- Side member of a toy tank: carries the axles and joins them to the deck. 40,000 a year, one on each side.
- Datum: the rail's inner upright face, the deck's face, mid-length.
- 2 mm steel shafts cross it 5.0 above the deck: end axles at ±65 along, turning at 36 rpm, and a gear shaft 15 inside one of them, at 178 rpm.
- Road-axle brackets are screwed on with M2 at ±30 and ±45, also 5.0 up.
- The deck reaches from −40 to +35 along; its M2 holes lie 7.0 outward, on a 5 mm pitch.
- The pulleys' flat inner faces run 11.3 outward. End pulleys are centred on their axles. Road pulleys, 25 mm across, are centred at ±37.5, 15 above the deck. The rail must stop both kinds sideways.
- A drop puts 36 N on each bracket, toward the deck.

An angle section gives each job its own leg. The upright web, 10 mm high and 1.8 mm thick, has 2.2 mm holes every 5 mm along its middle. They serve as plain bearings, which ABS stands at these speeds, and as screw holes for the brackets. With all 29 in one row the rail can be turned round, so one mould serves both sides.

The flange is 11 mm wide, so its edge stands 0.3 mm from the end pulleys and stops them. A road pulley's rim comes down only to 2.5 mm above the deck, over the 1.8 mm flange. Two pads, 2.2 mm high, therefore rise at the edge and overlap the rim by 1.5 mm.

The outermost bracket screw overhangs the deck by 10 mm: 18 N × 10 mm on a section of about 39 mm³ is 5 MPa, which is little.

The mould opens along the web's height, with half a degree of draft; one slide pulls the bearing pins.

The part in FreeCAD (millimetres):

```python
"""Rail. An angle with a row of holes in each leg; those of the web are the axles' bearings.

The flange's edge stops the end pulleys sideways, and two pads on it stop the road pulleys by their rims."""

import FreeCAD as App
import Part
from FreeCAD import Vector
from math import radians, tan

GRID = 5
DRAFT = 0.5
RUN_D = 2.2
BOLT_D = 2.2  # clearance for M2
REAR_Y = 26 * GRID
ROAD_INSET = 5.5 * GRID
ROAD_YS = (ROAD_INSET, REAR_Y - ROAD_INSET)
MID_Y = REAR_Y / 2
RAIL_L, RAIL_W, RAIL_H, RAIL_T = 150, 11, 10, 1.8
RAIL_X = 35.5
RAIL_HOLES = RAIL_L // GRID - 1
FLANGE_HOLE_X = 8.5 * GRID
THRUST_PAD_L, THRUST_PAD_H = 8, 2.2

slope = tan(radians(DRAFT))
root, crest = RAIL_T + (RAIL_H / 2 - RAIL_T) * slope, RAIL_T - RAIL_H / 2 * slope


def pad_outline(y, z, inset):
    x0, x1 = RAIL_W - RAIL_T + inset, RAIL_W - inset
    y0, y1 = y - THRUST_PAD_L / 2 + inset, y + THRUST_PAD_L / 2 - inset
    return Part.makePolygon([Vector(x0, y0, z), Vector(x1, y0, z), Vector(x1, y1, z), Vector(x0, y1, z), Vector(x0, y0, z)])


profile = [(0, 0), (RAIL_W, 0), (RAIL_W, RAIL_T), (root, RAIL_T), (crest, RAIL_H), (0, RAIL_H), (0, 0)]
outline = Part.makePolygon([Vector(x, -RAIL_L / 2, z) for x, z in profile])
rail = Part.Face(outline).extrude(Vector(0, RAIL_L, 0))

holes = []
for i in range(RAIL_HOLES):
    y = (i - (RAIL_HOLES - 1) / 2) * GRID
    holes.append(Part.makeCylinder(RUN_D / 2, root, Vector(0, y, RAIL_H / 2), Vector(1, 0, 0)))
    holes.append(Part.makeCylinder(BOLT_D / 2, RAIL_T, Vector(FLANGE_HOLE_X - RAIL_X, y, 0)))
rail = rail.cut(holes)

pads = []
for y in ROAD_YS:
    base = pad_outline(y - MID_Y, RAIL_T, 0)
    top = pad_outline(y - MID_Y, RAIL_T + THRUST_PAD_H, THRUST_PAD_H * slope)
    pads.append(Part.makeLoft([base, top], True, True))
rail = rail.fuse(pads).removeSplitter()

result = rail
Part.show(result)
```
